- Carries the roll motor and two motor drives inside a robot's outer arm; earths them and leads their heat into the arm's casting.
- Datum: elbow axis, x toward the tool, y across; mm.
- Stands on four posts with M4 threads: (43, ±38), (118, ±44).
- Motor on top, shaft down at (82.9, 0): 40 square, pilot 30, two M4 screws from above on a 46 circle at 45° and 225°. It must shift ±2 along x to tension its belt, which pulls with up to 130 N.
- Drives on top: M4 threads in their feet at (52.5, ±46.5) and (107.5, ±46.5). The feet's inner rear corners lie at (49, ±38.5).
- Keep clear of: walls at y = ±55; a 60 mm square motor centred on the datum; two 10 mm hexagon pillars at (36, ±10.5); a 54 mm round brake at (145, 0).
- 800 a year; air up to about 60 °C.

Everything here bolts to one level, so a flat plate is enough. I laser cut it from 4.76 mm 5052 sheet, then drill, countersink and tap it.

The thickness gives the motor's M4 screws 4.76 mm of thread. It also takes the countersinks for the drives' screws, which come from below.

The outline follows the neighbours. It is 107 mm wide, 1.5 mm inside each wall limit. At the rear it is cut back to x = 52 round the two pillars. In front it ends at x = 107 on the centre line, 11 mm from the brake, while two arms run on to x = 126 to reach the forward posts.

The whole plate slides to tension the belt. Its four slots are 4.5 mm wide and give 2 mm each way, so the motor needs only plain threads and a 30.3 mm hole for its pilot. The screws in the two rear posts get 8 mm washers (ISO 7092 M4), which just clear the drives' feet when the plate is slid the full 2 mm toward the elbow. The common 9 mm ones would meet the feet after about 1.6 mm, 0.4 mm short. The surface stays bare. Paint or anodising would insulate the earth path and hinder the heat.

CAD program (CadQuery, mm):

```python
"""Roll plate."""

import math
import cadquery as cq

CLEAR = {3: 3.4, 4: 4.5, 5: 5.5, 6: 6.6, 8: 9}  # ISO 273 clearance holes
SINK_M4 = 9
PLATE_T = 4.76


def polar(r, angle, x=0, y=0):
    return (x + r * math.cos(math.radians(angle)), y + r * math.sin(math.radians(angle)))


def ring(r, count, first=0, x=0):
    """Places on a bolt circle."""
    return [polar(r, first + 360 * k / count, x) for k in range(count)]


def both(*places):
    """Each place and its mirror image across the centre line."""
    return [(x, side * y) for x, y in places for side in (1, -1)]


LINK_2 = 275
ROLL_MOTOR_PILOT, ROLL_MOTOR_BOLT_CIRCLE, ROLL_MOTOR_BOLTS = 30, 46, 2


def pitch_r(pitch, teeth):
    return pitch * teeth / (2 * math.pi)


def centres(small, large, belt):
    """Distance between two pulleys of those pitch radii on a belt of that pitch length."""
    free = belt - math.pi * (small + large)
    span = free / 2
    for _ in range(20):
        lean = math.asin((large - small) / span)
        span = (free - 2 * lean * (large - small)) / (2 * math.cos(lean))
    return span


FIRST_SMALL, FIRST_LARGE, FIRST_BELT = pitch_r(3, 16), pitch_r(3, 72), 363
SECOND_SMALL, SECOND_LARGE, SECOND_BELT = pitch_r(5, 16), pitch_r(5, 52), 340  # six teeth of the pinion are in mesh
IDLER_X = LINK_2 - centres(SECOND_SMALL, SECOND_LARGE, SECOND_BELT)
ROLL_X = IDLER_X - centres(FIRST_SMALL, FIRST_LARGE, FIRST_BELT)
ROLL_PLATE_TAPS = both((43, 38), (118, 44))
SLOT_TRAVEL = 4
SINK_W = 62
SINK_RAIL = 7
SINK_SCREW_X, SINK_SCREW_Y = (SINK_W - SINK_RAIL) / 2, 2.5
SIDE_DRIVE = (80, 44)  # where the elbow and roll drives stand
PLATE_HALF, PLATE_CORNER, PILOT_GAP = 53.5, 3, 0.3
ROLL_PLATE = [(52, 26), (33.5, 31), (33.5, 45.5), (45, PLATE_HALF), (126, PLATE_HALF), (126, 34), (107, 34)]  # half of it
ROLL_MOTOR_TAPS = ring(ROLL_MOTOR_BOLT_CIRCLE / 2, ROLL_MOTOR_BOLTS, 45, ROLL_X)
SIDE_DRIVE_SCREWS = both(*[(SIDE_DRIVE[0] + x, SIDE_DRIVE[1] + SINK_SCREW_Y) for x in (-SINK_SCREW_X, SINK_SCREW_X)])

plate = (
    cq.Workplane("XY")
    .polyline(ROLL_PLATE + [(x, -y) for x, y in reversed(ROLL_PLATE)])
    .close()
    .extrude(PLATE_T)
    .edges("|Z")
    .fillet(PLATE_CORNER)
)

# Slots along the arm let a belt be tensioned, and slackened.
# The rear two take 8 mm washers, which clear the drives' feet.
plate = (
    plate.faces(">Z")
    .workplane(origin=(0, 0, 0))
    .pushPoints(ROLL_PLATE_TAPS)
    .slot2D(SLOT_TRAVEL + CLEAR[4], CLEAR[4])
    .cutThruAll()
)

# Threads are plain, at their major diameter.
plate = (
    plate.faces(">Z")
    .workplane(origin=(0, 0, 0))
    .pushPoints([(ROLL_X, 0)])
    .hole(ROLL_MOTOR_PILOT + PILOT_GAP)
    .faces(">Z")
    .workplane(origin=(0, 0, 0))
    .pushPoints(ROLL_MOTOR_TAPS)
    .hole(4)
)

plate = (
    plate.faces("<Z")
    .workplane(origin=(0, 0, 0))
    .pushPoints(SIDE_DRIVE_SCREWS)
    .cskHole(CLEAR[4], SINK_M4, 90)
)

result = plate
```
